- Last-resort stop for the waist of a welding robot: it halts the turning turret if the drive runs past its end.
- Stands upright on the fixed base, 188 mm from the waist axis, in a grey iron boss 50 mm across and 54 mm deep. Datum: the boss's top face.
- The turret's lug sweeps over the boss with its lower edge 28 mm above the datum.
- The turret's underside passes 48 mm above the datum, and a skirt leaves 15 mm of radius round the stop's axis, from 24 mm above the datum upward. With the waist at 150° the underside is clear of the stop, and the way up is open.
- Energy to absorb: 450 J, once. The stop may be ruined but must not let the lug pass.
- A 2 mm urethane sleeve goes over it for light touches.
- It must be changeable from above with a spanner.
- 1,500 a year, plus spares.

450 J is too much for a rigid peg, so the post absorbs it by bending. S355 yields and stretches a long way before it breaks, though a bend this sharp has yet to be tested. At 22 mm diameter the full plastic moment is 355 × 22³ / 6 = 630 N m, and 450 J bends it 41°, or 42° at the 345 MPa that bar this thick is sure of. An 18 mm post would need 75° and would duck under the lug.

The bend forms 3 mm above the boss, where a cone runs from the 28 mm shank to the post. The lug's edge is 25 mm higher, so the force is 25 kN. The shank sits 36 mm deep, which keeps the peak pressure on the iron near 235 MPa.

The shank ends plain and is set in low-strength thread locker. Flats 19 mm across at the top take the spanner once the sleeve is off. They face along the lug's path, so that the spanner comes on from outside. The post ends 46 mm up, 2 mm under the turret. It is turned from bar, and the flats are milled.

An M12 tail would pull the shank down, but could not be undone from above. It needs about nine turns, but a 19 mm spanner's head reaches some 20 mm from the axis, and the skirt stands at 15 mm. A post bent 41° leans out 36 mm and could not turn past the skirt either. At 2 MPa the bond holds 6 kN and lets go at 85 N m. One short swing frees the post, bent or straight, and it lifts out. The base's designer is asked for a plain 5 mm hole through the seat's floor in place of an M12 thread, to let the air out as the shank goes in.

The model, in FreeCAD:

```python
"""Waist stop."""

import FreeCAD as App
import Part
from FreeCAD import Vector


def spanner_flats(across, end, length):
    return [Part.makeBox(36, 21, length, Vector(-18, y, end - length)) for y in (across / 2, -across / 2 - 21)]


PLAY = 0.04  # comes off a pilot
POST_D = 22
POST_ROOT = 3
POST_TOP = 46
POST_FLATS = 19
STOP_SHANK, STOP_SEAT = 28, 36  # the shank is plain, and set in low-strength thread locker
CHAMFER = 1
WAIST_POST_CUTS = spanner_flats(POST_FLATS, POST_TOP, 7)  # they face along the lug's path, which is y

shank_r = (STOP_SHANK - PLAY) / 2
post_r = POST_D / 2

# The half section as (radius, z), with its chamfers
profile = [
    (0, -STOP_SEAT),
    (shank_r - CHAMFER, -STOP_SEAT),
    (shank_r, -STOP_SEAT + CHAMFER),
    (shank_r, 0),
    (post_r, POST_ROOT),
    (post_r, POST_TOP - CHAMFER),
    (post_r - CHAMFER, POST_TOP),
    (0, POST_TOP),
]
points = [Vector(0, r, z) for r, z in profile]
half_section = Part.Face(Part.makePolygon(points + points[:1]))

piece = half_section.revolve(Vector(0, 0, 0), Vector(0, 0, 1), 360)
result = piece.cut(WAIST_POST_CUTS)
Part.show(result)
```
